- Spreads the force of six screws that hold a soft polyethylene wheel to its bush.
- The wheel's outer face is flat, with a 52 mm centre hole.
- Screws: M6 with heads 10.5 mm across, on a 74 mm circle, each pulling about 1 kN.
- In the centre stands a fixed washer 38 mm across. The wheel turns round it, and water must flow out freely past it.
- Wet sand and salt water; the part is exposed to stones.
- Four per robot, 25 robots a year: 100.

Under a bare M6 head the plastic would carry 1 kN on about 52 mm², or 19 MPa, and would creep until the screw was loose. A continuous ring shares the load over 3,500 mm², which brings it below 2 MPa if the ring stays flat.

I cut it by laser from 2 mm 316 sheet and tumble off the burrs. Stainless needs no coating that stones could chip. The outside is 90 mm and the bore 58 mm, which puts 4.7 mm of steel on each side of every 6.6 mm hole and supports the whole screw head. The bore also leaves 10 mm all round the fixed washer, so grit can wash out and nothing rubs.

The model, in CadQuery:

```python
"""Hub ring."""

import cadquery as cq

CLEAR = {6: 6.6}
HUB_BOLTS = 74
RING_D, RING_BORE, RING_T = 90, 58, 2

ring = (
    cq.Workplane("XY")
    .circle(RING_D / 2)
    .circle(RING_BORE / 2)
    .extrude(RING_T)
    .faces(">Z")
    .workplane(origin=(0, 0, RING_T))
    .polarArray(HUB_BOLTS / 2, 0, 360, 6)
    .hole(CLEAR[6])
)

result = ring
```
